This is one half of the case of a drone's leg-retracting unit, split on its middle plane; 6,000 are needed a year. Take the leg's pivot as datum, x outboard and z up. A 4 mm pin lies there, and the leg's fork leaves 11.84 mm between its cheeks. A 6 mm barrel nut, 4.8 mm wide with 4 mm pins, travels at x -8 from z 11 to -8.15 on a screw. The screw's 12 x 10 mm gear motor, 24 mm long, starts at z 17.3 and must float, and its flanged 6 mm bearing sits at z -14. The unit plugs into a chassis window 15.7 mm wide, from z 27.0 to 40.4, in a wall at x -17. An M4 screw from below holds it at x -25, and contact pads sit at x -31, z 36.2. A hard landing puts about 700 N across the nut's pins at z 11, half of it on this piece. The other half's 2.2 mm screws enter at (0.8, 27) and (-0.3, -7.6).

Landing load decides this piece. It is moulded in PA6-GF30, and its stem is a closed frame, 5.8 mm thick, round the guide slot, widened where it runs into the motor box.

The slot is 4.2 mm wide and bears on 3.25 mm of the pin on its side: 350 / (4 x 3.25) = 27 MPa. At the slot's end I estimate nearly 100 MPa, against 110 for the conditioned material. That is a thin margin and needs a test.

The motor's pocket leaves 0.3 mm at each end, while a groove holds the bearing's flange. The screw's thrust so goes into the stem and not into the gearbox.

This half's 7.6 mm of the tongue enters the chassis and, with the other half, traps the M4 nut and the contact pads. The box has 1.6 mm walls. Two dowels align the halves. The pivot hole is moulded at 3.5 mm and reamed to 3.97 mm in a jig, for a tight pin.

The model, in CadQuery:

```python
"""Retract housing."""

import math
import cadquery as cq

ARM_Z = 186.5  # arms' axes above the floor
RIB = 1.5
DRAFT = 1
PILOT = 1.8
DOWEL, DOWEL_HIGH, DOWEL_POST = 2, 2.2, 4  # moulded pegs that locate one half of a housing on the other
DECK = 11.5
KEEL = -8.5
LEG_X = 61
LEG_Z = 154
CRANK, DWELL = 8, 3  # pivot to lead screw; the nut's last travel, which locks the lowered leg
STROKE = 2 * CRANK + DWELL + 0.15  # with the fork's play
KNOB_X = 36
BOX_IN, BOX_OUT, BOX_FOOT, BOX_TOP, BOX_HALF, STEM_HALF, STEM_IN = -16.7, 4, 13.5, 45, 7.6, 5.8, -14.4
STEM_FOOT = -15
PIVOT_BOSS, HAUNCH = 10.4, (4, 9)  # between these heights the guide slot's inboard rail widens into the box
BOX_SCREW, STEM_SCREW, BOX_DOWELS = (0.8, 27), (-0.3, -7.6), [(0.6, 18.5), (0.6, 39.5)]
BOX_WINDOW, BOX_HOLES, BOX_HOLE_D, BOX_HOLE_DEEP, BOX_SLOT = (31, 35.5, 4.8), (4, 41), 1.5, 0.8, (-9, -4.5, 35)  # the outer face's window and two holes, and a slot in each side
GEAR_MOTOR_Z = 17.3
MOTOR_FLOAT = 0.3
PIN_D = 4
THRUST_Z = -14
THRUST_D = 6
THRUST_FLANGE = (7.2, 0.6)
PIN_SEAT = PIN_D - 0.03
PIN_CORED = 3.5
BARREL_D = 6
BARREL_WIDE = 4.8
TONGUE_TIP = -31
CONTACT_Z = 3.7

ALONG_X = "YZ"  # sketches in (y, z), heights in x
FRONT = "XZ"  # sketches in (x, z), heights in -y


def tan(angle):
    return math.tan(math.radians(angle))


def outline(points, radius):
    """A closed polygon with rounded corners."""
    return cq.Sketch().polygon([*points, points[0]]).vertices().fillet(radius).reset()


def drafted(sketch, end, draft=DRAFT):
    """The sketch at the parting face, narrowing by the draft toward end."""
    return cq.Workplane(FRONT).placeSketch(sketch).extrude(end, taper=draft)


def block(x0, x1, z0, z1, start, end, draft=DRAFT):
    """A rectangular rib or pocket, of that size at start."""
    less = 2 * (end - start) * tan(draft)
    wide, long = x1 - x0, z1 - z0
    return (
        cq.Workplane(FRONT, origin=((x0 + x1) / 2, -start, (z0 + z1) / 2))
        .rect(wide, long)
        .workplane(offset=end - start)
        .rect(wide - less, long - less)
        .loft(ruled=True)
    )


def posts(places, d, start, end, draft=DRAFT, plane=FRONT):
    """Round bosses or holes, d across at start."""
    base = cq.Workplane(plane).workplane(offset=start).pushPoints(places)
    if not draft:
        return base.circle(d / 2).extrude(end - start)
    high = abs(end - start)
    way = cq.Vector(0, 0, math.copysign(1, end - start))
    cone = cq.Solid.makeCone(d / 2, d / 2 - high * tan(draft), high, cq.Vector(0, 0, 0), way)
    return base.eachpoint(lambda loc: cone.moved(loc), True)


LEG_WINDOW = (KEEL + 3, DECK - 3.6)  # floor and deck are thicker here, where a leg pries on them
LEG_TONGUE = (LEG_WINDOW[0], LEG_WINDOW[1] - 0.2)  # foot and top of a leg module's tongue
TONGUE_Z = [ARM_Z + z - LEG_Z for z in LEG_TONGUE]
KNOB_AT, NUT_Z, CONTACT_HIGH = KNOB_X - LEG_X, TONGUE_Z[0] + 2, ARM_Z + CONTACT_Z - LEG_Z


def box_profile(wall=0.0):
    low, high = TONGUE_Z
    return outline(
        [
            (BOX_IN + wall, BOX_FOOT + 1.25 * wall),
            (BOX_OUT - wall, BOX_FOOT + 1.25 * wall),
            (BOX_OUT - wall, BOX_TOP - wall),
            (BOX_IN + wall, BOX_TOP - wall),
            (BOX_IN + wall, high - wall),
            (TONGUE_TIP + wall, high - wall),
            (TONGUE_TIP + wall, low + 1.25 * wall),
            (BOX_IN + wall, low + 1.25 * wall),
        ],
        0.6,
    )


def retract_form():
    """The stem is a closed frame round the guide slot."""
    stem = outline(
        [
            (STEM_IN, STEM_FOOT),
            (5 - CRANK, STEM_FOOT),
            (BOX_OUT - 0.3, STEM_SCREW[1] - 2),
            (BOX_OUT - 0.3, BOX_FOOT + 1),
            (BOX_IN + 0.3, BOX_FOOT + 1),
            (BOX_IN + 0.3, HAUNCH[1]),
            (STEM_IN, HAUNCH[0]),
        ],
        0.8,
    )
    return (
        drafted(box_profile(), BOX_HALF, 0.6)
        .union(drafted(stem, STEM_HALF))
        .union(posts([(0, 0)], PIVOT_BOSS, 0, STEM_HALF))
    )


wall, top = 1.6, GEAR_MOTOR_Z + 24

room = (
    drafted(box_profile(wall), BOX_HALF - wall)
    .cut(posts([BOX_SCREW], 5.2, 0, BOX_HALF, -0.6))
    .cut(posts(BOX_DOWELS, DOWEL_POST, 0, BOX_HALF, -0.6))
)
for z, end in ((GEAR_MOTOR_Z + 7, BOX_OUT), (top - 8.3, -CRANK - 3)):  # saddles for the gear motor
    room = room.cut(block(BOX_IN, end, z - RIB / 2, z + RIB / 2, 0, BOX_HALF, -0.6))
room = (
    room
    .cut(block(-CRANK - 3, 3 - CRANK, top + MOTOR_FLOAT + 0.05, BOX_TOP, 2.8, BOX_HALF, -0.6))  # over the motor
    .cut(block(BOX_IN, BOX_OUT, BOX_FOOT, GEAR_MOTOR_Z - MOTOR_FLOAT, 0, BOX_HALF, -0.6))  # floor and side wall bridge the guide slot's end
    .cut(block(BOX_IN, BOX_OUT, BOX_FOOT, GEAR_MOTOR_Z + 7, 5.05, BOX_HALF, -0.6))
    .cut(block(TONGUE_TIP, KNOB_AT + 5.1, TONGUE_Z[0], NUT_Z + 4.9, 0, BOX_HALF, -0.6))  # round the captive nut
)

half = (
    retract_form()
    .cut(room)
    .cut(block(-CRANK - 6.1, 6.1 - CRANK, GEAR_MOTOR_Z - MOTOR_FLOAT, top + MOTOR_FLOAT, 0, 5.05, 0.5))  # N20 gear motor, 12 x 10
)

# the barrel nut's run
slot_at = (-CRANK, CRANK + DWELL - STROKE / 2)
half = half.cut(
    cq.Workplane(FRONT)
    .pushPoints([slot_at])
    .slot2D(STROKE + BARREL_D + 0.6, BARREL_D + 0.6, 90)
    .extrude(BARREL_WIDE / 2 + 0.15, taper=DRAFT)
)
half = half.cut(drafted(outline([(-2.2, 4.6), (1.4, 4.6), (1.4, BOX_FOOT + 1), (-2.2, BOX_FOOT + 1)], 1.5), 2.4))  # cored

# guide slot for the nut's pins, and the pivot
half = half.cut(
    cq.Workplane(FRONT)
    .pushPoints([slot_at])
    .slot2D(STROKE - 0.15 + PIN_D + 0.2, PIN_D + 0.2, 90)
    .extrude(STEM_HALF)
).cut(posts([(0, 0)], PIN_CORED, 0, STEM_HALF, 0))

screw = [(-CRANK, 0)]
half = (
    half
    # the thrust bearing's seat; its flange's groove takes the screw's load both ways
    .cut(posts(screw, THRUST_D + 0.02, THRUST_Z, -CRANK, 0, "XY"))
    .cut(posts(screw, THRUST_FLANGE[0] + 0.2, THRUST_Z - 0.02, THRUST_Z + THRUST_FLANGE[1] + 0.05, 0, "XY"))
    .cut(posts(screw, THRUST_D - 0.6, STEM_FOOT - 1, THRUST_Z, 0, "XY"))
    .cut(posts(screw, 4.4, BOX_FOOT - 1, GEAR_MOTOR_Z + 0.1, 0, "XY"))
    # M4 nut, 7 across flats and 8.1 across corners
    .cut(block(KNOB_AT - 3.6, KNOB_AT + 3.6, NUT_Z - 0.02, NUT_Z + 3.35, 0, 4.15, 0.5))
    .cut(posts([(KNOB_AT, 0)], 4.5, TONGUE_Z[0] - 1, NUT_Z + 5.5, 0, "XY"))
    # the contact pads
    .cut(block(TONGUE_TIP - 1, TONGUE_TIP + 2, CONTACT_HIGH - 1.55, CONTACT_HIGH + 1.55, 0, 3.6, 0.5))
    .cut(block(BOX_OUT - wall - 0.5, BOX_OUT + 1, *BOX_WINDOW[:2], 0, BOX_WINDOW[2]))
    .cut(block(*BOX_SLOT[:2], BOX_SLOT[2] - 0.75, BOX_SLOT[2] + 0.75, 5, BOX_HALF + 0.5))
    .cut(posts([BOX_SCREW], PILOT, 0, 6.1, 0))
    .cut(posts([STEM_SCREW], PILOT, 0, STEM_HALF, 0))
    # pegs with their lead-in
    .union(posts(BOX_DOWELS, DOWEL, 0, -(DOWEL_HIGH - 0.6)))
    .union(posts(BOX_DOWELS, DOWEL - 0.06, -(DOWEL_HIGH - 0.6), -DOWEL_HIGH, 30))
    .cut(posts([(0, 0)], PIN_SEAT, 0, STEM_HALF, 0))
    .cut(posts([(-BOX_HOLES[0], BOX_HOLES[1])], BOX_HOLE_D, BOX_OUT + 1, BOX_OUT - BOX_HOLE_DEEP, 0, ALONG_X))
)

result = half
```
